We need a frame that keeps a survey drone's body in shape just behind its parachute bay, 683.5 mm aft of the nose. Measure from the body's centreline and the wing's chord plane.

- The shell's inner surface comes from the lines data. At the centreline it is about 57 mm above the plane and 55 mm below.
- Two upright longerons, 2 mm thick, cross at 60 mm either side. Each is slotted from its lower edge up to 16 mm below the plane.
- The parachute bay's rear wall comes back to 682 mm from the nose at its rim.
- Three 3.2 mm motor leads with slack loops, and the motor's cooling air, must pass through.

About 0.3 kg of motor and propeller hangs behind; a 31 g landing puts some 90 N into the shell. We build 150 a year.

The frame holds a shape more than it carries a load, so 2 mm plywood is enough. It also fits in the little room behind the bay wall: its front face stands at 682.5 mm. Laser cutting gives the curved outline and the slots in one pass without a tool.

The edge follows the shell, less a 0.15 mm glue line, and stops at 72 mm either side. Two slots, 2.2 mm wide, run from the top edge down to the longerons' own slots, so the plates lock together before gluing.

The middle is one elliptical opening, 96 x 84 mm, centred 2 mm below the chord plane. It lets the lead loops and air through and leaves a ring about 11 mm deep at the bottom and beside the slots. The top keeps about 17 mm.

CAD program (build123d, mm):

```python
"""Tail bulkhead, drawn flat: x runs to the right from the centreline, y up from the chord plane, and z aft from the plate's middle, 683.5 mm behind the nose."""

import functools
import math
from bisect import bisect
from build123d import *

BOND = 0.15
THIN = 2
SLOT_PLAY = 0.2
POD = [(0, 84, 80, 84, 2), (85, 84, 80, 84, 2), (200, 84, 82, 85, 2.3), (350, 84, 84, 80, 2.5), (500, 84, 78, 70, 2.5),
       (620, 80, 65, 60, 2.5), (720, 71, 52, 51, 2.4), (810, 55, 45, 45, 2.1), (890, 40, 40, 40, 2), (980, 23, 34, 34, 2)]
NOSE_R, POD_END, TAIL_R, BLEND = 84, 890, 50, 16
LEAD = [(0, 68), (80, 112), (120, 164), (160, 211), (240, 272), (300, 303), (350, 322), (480, 359), (620, 404), (760, 462), (880, 532), (1070, 680)]
TRAIL_X, TRAIL_FILLET, TRAIL_FILLET_Y, TRAIL_SWEEP = 732, 62, 125, 11
JOINT_Y = 350
FULL_NOSE, FULL_TAIL, CAMBER, REFLEX = 0.155, 0.04, 0.12, 0.8  # a reflexed section, 11% thick
TAIL_X = 683.5
LONGERON_Y = 60
LONGERON_LAP_Z = -16
CUT = Mode.SUBTRACT


def tan(degrees):
    return math.tan(math.radians(degrees))


def steps(first, last, count):
    return [first + (last - first) * k / count for k in range(count + 1)]


def fair(rows, column=1):
    """A batten through one column of a table of offsets."""
    xs, vs = [r[0] for r in rows], [r[column] for r in rows]
    h, m = [b - a for a, b in zip(xs, xs[1:])], [0.0] * len(rows)
    for _ in range(40):
        for i in range(1, len(h)):
            m[i] = (6 * ((vs[i + 1] - vs[i]) / h[i] - (vs[i] - vs[i - 1]) / h[i - 1]) - h[i - 1] * m[i - 1] - h[i] * m[i + 1]) / (2 * (h[i - 1] + h[i]))

    @functools.cache
    def batten(x):
        i = min(max(bisect(xs, x) - 1, 0), len(h) - 1)
        b = (x - xs[i]) / h[i]
        a = 1 - b
        return a * vs[i] + b * vs[i + 1] + ((a**3 - a) * m[i] + (b**3 - b) * m[i + 1]) * h[i] ** 2 / 6

    return batten


def ramp(value, radius):
    """max(value, 0) with its corner rounded."""
    return radius * math.log1p(math.exp(value / radius)) if value < 30 * radius else value


lead = fair([(-y, x) for y, x in LEAD[:0:-1]] + LEAD)
pod_width, pod_height, pod_depth, pod_fullness = (fair(POD, k) for k in (1, 2, 3, 4))


def trail(y):
    return TRAIL_X + TRAIL_FILLET * math.exp(-((y / TRAIL_FILLET_Y) ** 2)) + ramp(abs(y) - JOINT_Y, 15) * tan(TRAIL_SWEEP)


def aerofoil(x, front, back):
    """The camber line's height and the square of half the thickness."""
    u = min(max((x - front) / (back - front), 0), 1)
    return CAMBER * (back - front) * u * (1 - u) * (REFLEX - u), (x - front) * (back - x) * (FULL_NOSE + (FULL_TAIL - FULL_NOSE) * u) ** 2


def off(x, y, z):
    """About how far a point lies outside the lines: the wing and the pod, filleted into each other."""
    front, back = lead(y), trail(y)
    camber, square = aerofoil(x, front, back)
    core = ramp(square, 40)
    wing = math.sqrt((z - camber) ** 2 + core - square + max(front - x, x - back, 0) ** 2) - math.sqrt(core)
    wide, high, n = pod_width(x), (pod_height if z > 0 else pod_depth)(x), pod_fullness(x)
    ends = max(1 - x / NOSE_R, 0) + max(x - POD_END - 10, 0) / TAIL_R
    pod = (math.hypot(ends, (abs(y / wide) ** n + abs(z / high) ** n) ** (1 / n)) - 1) * wide
    return wing - ramp(wing - pod, BLEND)


def crossing(distance, inside, outside):
    for _ in range(22):
        middle = (inside + outside) / 2
        inside, outside = (middle, outside) if distance(middle) < 0 else (inside, middle)
    return (inside + outside) / 2


def seen_from(place):
    """off() in the coordinates of a place."""
    plane = Plane(place)
    rows = list(zip(plane.origin, plane.x_dir, plane.y_dir, plane.z_dir))
    return lambda u, v, w: off(*(o + u * a + v * b + w * c for o, a, b, c in rows))


def band(outer, inner):
    return Wire([outer, Edge.make_line(outer @ 1, inner @ 1), inner, Edge.make_line(inner @ 0, outer @ 0)])


def upright(x, y, heading):
    """A plate on edge: its x runs along the heading, its y points up."""
    return Pos(x, y, 0) * Rot(0, 0, heading) * Rot(90, 0, 0)


def slots(centres, wide, high):
    """Slots that take a tab or a part of that size."""
    with Locations(*centres):
        Rectangle(wide + SLOT_PLAY, high + SLOT_PLAY, mode=CUT)


def laps(us, thick, z, side):
    """Half-lap slots from the upper or lower edge to the height z."""
    slots([(u, z + side * 100) for u in us], thick, 200)


def headroom(place, wide, u, side):
    """How far a plate can reach up or down under the skin and its glue."""
    lines = seen_from(place)
    return min(side * crossing(lambda v: lines(u + du, v, w), 0, side * 120) for du in (-BOND, BOND) for w in (-wide / 2 - BOND / 2, wide / 2 + BOND / 2)) - BOND


def rib_edge(place, wide, us, side, inset=0.0):
    """The edge of a plate that stands under the skin."""
    return Edge.make_spline([(u, side * (headroom(place, wide, u, side) - inset)) for u in us])


def rib_outline(place, wide, us, inset=0.0):
    return Face(band(rib_edge(place, wide, us, -1, inset), rib_edge(place, wide, us, 1, inset)))


def plate(sketch, thick):
    with BuildPart() as part:
        extrude(sketch, thick / 2, both=True)
    return part.part


LONGERONS = (-LONGERON_Y, LONGERON_Y)

with BuildSketch() as bulkhead:
    add(rib_outline(upright(TAIL_X, 0, 90), THIN, steps(-72, 72, 20)))
    laps(LONGERONS, THIN, LONGERON_LAP_Z, 1)
    with Locations((0, -2)):
        Ellipse(48, 42, mode=CUT)

result = plate(bulkhead.sketch, THIN)
```
